Every module needs its serial number where it can be read once the module is out of its cage, so we want a label for its side.

It goes on a flat stainless wall that lies 0.05 inside the side of the module's body, the part that slides in the cage; anything thicker than that would rub on the cage. Measured from the cage stop and the module's underside, the wall is flat from 0.4 to 7.1 high. Windows cut through it end 9.35 behind the stop and start again at 36.25, and the label must stay clear of both. The module slides in and out of a metal cage and its case runs at up to 70 °C for years. One a module, 50,000 a year, each printed with its own number.

The 0.05 step sets the thickness: a polyester (PET) label 0.05 thick ends flush with the side of the module's body and does not stand proud. Polyester also stands 70 °C and takes print well. The adhesive has to be counted within that 0.05, so the film itself is 0.025, with at most 0.025 of adhesive under it.

The outline is 19.6 x 4.7. Centred 22.6 behind the stop and 3.65 up, it keeps more than 3 mm from both windows and about 1 mm from the wall's edges, so it can be placed by hand with some error. That is long enough for a bar code with the number beside it.

The corners have 0.5 radius, because a sharp corner is where a label starts to lift when it slides past an edge. A steel rule cuts it from printed sheet.

CAD program (CadQuery, mm):

```python
"""Serial label. Origin in the middle of its glued side; x runs toward the module's rear, y up and z out from the wall."""

import cadquery as cq

LABEL_T = 0.05
LABEL_R = 0.5
SERIAL_LABEL = (19.6, 4.7)


def die_cut(length, width, radius, thickness):
    return (
        cq.Workplane("XY")
        .rect(length, width)
        .extrude(thickness)
        .edges("|Z")
        .fillet(radius)
    )


result = die_cut(*SERIAL_LABEL, LABEL_R, LABEL_T)
```
